This part closes the gearbox that drives a robot vacuum's brush roller, and carries one end of the idler's pin. Places are (y, z) from the robot's centre at floor level; x is the distance outward from its middle.

- The gear case's open rim is at x 100.2. It follows a band round three circles: (21.5, 47.8) radius 12.6, (38.1, 31.2) radius 21.5 and (44, 18.5) radius 11.4. Its wall is 1.6 thick.
- The case has holes for 2 mm screws at (58.5, 45.5) and (11.5, 37.5).
- The idler turns on a fixed 3 mm pin at (38.1, 31.2), which ends at x 104.8. The idler's hub ends at 99.7 and must be kept from sliding outward.
- Up to 15 N acts across the pin's end when the roller jams.
- A wheel housing starts at x 107.
- Along the lower edge, up to 11.5 above the floor, the brush guard's side wall starts at x 102.
- Dust and hair surround it.
- 50,000 a year.

The pin's end decides the shape. A plate 1.6 mm thick would hold too little of a 3 mm pin, so a boss stands out to x 106 and gives it a blind hole 5 mm deep in use. The jam's 15 N over 3 x 5 mm is 1 MPa, which ABS bears easily. The blind end also keeps dust out and leaves 1 mm to the wheel housing.

Inside, the boss stands 0.4 mm proud of the lid. Its face is 0.1 mm from the idler's hub and stops it sliding outward, while the rest of the gear stays clear.

Both screws sit in the upper half of the case. The lower edge has none, so a rib 1.2 mm high runs along it, just inside the case's wall, and keeps it in line. The hole for the pin is 3.04 mm with a lead-in, because the lid goes on last, over a pin that already stands in the case. It's injection moulded.

CAD program (CadQuery, mm):

```python
"""Roller gear lid, on the robot's right as it drives forward, which its underside marks as left. Drawn in (y, z), with y to the rear; its own z is minus the distance outward."""

import math
import cadquery as cq

THIN = 1.6
DRAFT = 1
SMALL_SCREW = 2
SMALL_CLEAR = SMALL_SCREW + 0.3
SHIFT = 0.35
ADDENDUM = 0.85
ROLLER_STAGES = [(0.7, 13, 54), (0.8, 13, 22)]
ROLLER = (44, 18.5)
ROLLER_TRAIN = (115, 135)
ROLLER_LID = 100.2
ROLLER_CASE_SCREWS, ROLLER_LID_SCREWS = [(50, 43), (21.2, 29.5)], [(58.5, 45.5), (11.5, 37.5)]
IDLER_PIN = (3, 20)
IDLER_PIN_X = 84.8


def polar(r, degrees, about=(0, 0)):
    return about[0] + r * math.cos(math.radians(degrees)), about[1] + r * math.sin(math.radians(degrees))


def bearing_to(a, b):
    return math.degrees(math.atan2(b[1] - a[1], b[0] - a[0]))


def hull(*rings, inset=0):
    """The outline that a band takes round circles (x, y, radius)."""
    rings = [(x, y, r - inset) for x, y, r in rings]
    ways = [polar(1, a) for a in range(0, 360, 3)]
    touched = [max(rings, key=lambda c: c[0] * w[0] + c[1] * w[1] + c[2]) for w in ways]
    touched = [c for c, last in zip(touched, touched[-1:] + touched[:-1]) if c != last]
    ways = [bearing_to(a, b) - math.degrees(math.acos((a[2] - b[2]) / math.dist(a[:2], b[:2]))) for a, b in zip(touched, touched[1:] + touched[:1])]
    outline = cq.Workplane("XY", origin=(0, 0, -ROLLER_LID)).moveTo(*polar(touched[0][2], ways[-1], touched[0]))
    for ring, after, come, go in zip(touched, touched[1:] + touched[:1], ways[-1:] + ways[:-1], ways):
        middle = come + (go - come) % 360 / 2
        outline = outline.threePointArc(polar(ring[2], middle, ring), polar(ring[2], go, ring))
        outline = outline.lineTo(*polar(after[2], go, after))
    return outline.close()


def turned(*profile, x=0, y=0):
    """A profile in (r, z) turned about z."""
    return cq.Workplane("XZ", origin=(x, y, 0)).polyline(profile).close().revolve(360, (0, 0, 0), (0, 1, 0))


def centres(stage):
    return stage[0] * (stage[1] + stage[2]) / 2


def tip_radius(stage):
    return stage[0] * (stage[2] / 2 + ADDENDUM - SHIFT)


ROLLER_IDLER = polar(centres(ROLLER_STAGES[1]), ROLLER_TRAIN[0], ROLLER)
ROLLER_SHAFTS = [polar(centres(ROLLER_STAGES[0]), ROLLER_TRAIN[1], ROLLER_IDLER), ROLLER_IDLER, ROLLER]


def roller_case_outline(by=0):
    radii = [12.6, *[tip_radius(s) + 2.2 for s in ROLLER_STAGES]]
    return hull(*[(*p, r) for p, r in zip(ROLLER_SHAFTS, radii)], *[(*p, 4.2) for p in ROLLER_CASE_SCREWS], inset=by)


def roller_lid_lugs():
    return [hull((*p, 2.7), (*polar(3.5, bearing_to(p, ROLLER_IDLER), p), 3)) for p in ROLLER_LID_SCREWS]


rim, outer, pin_end = -ROLLER_LID, -ROLLER_LID - THIN, -IDLER_PIN_X - IDLER_PIN[1] - 0.2

# plate with its screw lugs
lid = roller_case_outline().extrude(-THIN)
for lug in roller_lid_lugs():
    lid = lid.union(lug.extrude(-THIN))

# boss for the idler pin, drafted outside the plate
boss_end = pin_end - 1
boss_tip = 3.2 - (outer - boss_end) * math.tan(math.radians(DRAFT))
lid = lid.union(
    turned((0, rim + 0.4), (3.2, rim + 0.4), (3.2, outer), (boss_tip, boss_end), (0, boss_end), x=ROLLER_IDLER[0], y=ROLLER_IDLER[1])
)

# locating lip inside the case wall
lip = (
    roller_case_outline(THIN + 0.1)
    .extrude(1.2)
    .cut(roller_case_outline(THIN + 1.2).extrude(1.2))
    .intersect(cq.Workplane("XY", origin=(0, 0, rim - 1)).rect(90, 11, centered=False).extrude(4))
)
lid = lid.union(lip)

# blind pin hole with a lead-in chamfer
pin_r, mouth = (IDLER_PIN[0] + 0.04) / 2, rim + 0.4
lid = lid.cut(
    turned((0, mouth), (pin_r + 0.3, mouth), (pin_r, mouth - 0.3), (pin_r, pin_end), (0, pin_end), x=ROLLER_IDLER[0], y=ROLLER_IDLER[1])
)

# screw holes
lid = lid.cut(
    cq.Workplane("XY", origin=(0, 0, rim)).pushPoints(ROLLER_LID_SCREWS).circle(SMALL_CLEAR / 2).extrude(-THIN)
)

result = lid
```
